- Closes the underside of a lamp's iron base, over mains wiring that lies in open channels, about 50 mm wide where they meet.
- Needed: 20,000 a year.
- Datum: the base's centre, angles from +x, seen from above.
- The iron's flat underside is about 207 mm across, with three M3 tapped holes on an 85 mm radius at 0, 120 and 240 degrees.
- A terminal block stands on the plate's upper side at 80 mm radius, 160 degrees. Its snap peg is 3.9 mm across.
- Felt is stuck to the whole underside, but for 8 mm holes round the three screws and the peg. The lamp's 44 N passes through the plate into it.
- Room: inside a skirt of 213.4 mm inside diameter.
- Must come off for service. Hidden, dry, indoors.

This is a lid that also passes 44 N to the felt, so a flat disc does the job. I use 0.8 mm steel: the iron backs it nearly everywhere, and it only has to bridge the channels.

The strip is galvanised (DX51D). The plate is never seen, so it needs no coating after cutting. At this volume one compound die pierces the holes and blanks the outline in a single stroke, which holds the holes true to the rim.

The disc is 206 mm across, which covers the iron's underside almost to its edge and leaves 3.7 mm to the skirt all round. The three screw holes are 3.4 mm, so M3 screws find their threads with 0.2 mm to spare on each side. The fourth hole, 4 mm, takes the terminal block's peg and holds the block where the cord arrives.

The model, in CadQuery:

```python
"""Bottom plate."""

import cadquery as cq

OUTLET = cq.Plane.XY().rotated((0, 0, 160))     # the cord leaves along its x axis
PAD_D = 206
PLATE_T = 0.8
BLOCK = (80, 0)                                 # the cord's terminal block, in the outlet's frame
PILOT_D = 4
SCREW_HOLE = 3.4
t = PLATE_T
screw_hole = SCREW_HOLE
peg_hole = PILOT_D

disc = (
    cq.Workplane("XY")
    .circle(PAD_D / 2)
    .extrude(t)
    .faces(">Z")
    .workplane(origin=(0, 0, 0))
    .polarArray(85, 0, 360, 3)
    .hole(screw_hole)
)
disc = disc.cut(
    cq.Workplane(OUTLET).pushPoints([BLOCK]).circle(peg_hole / 2).extrude(t)
)

result = disc
```
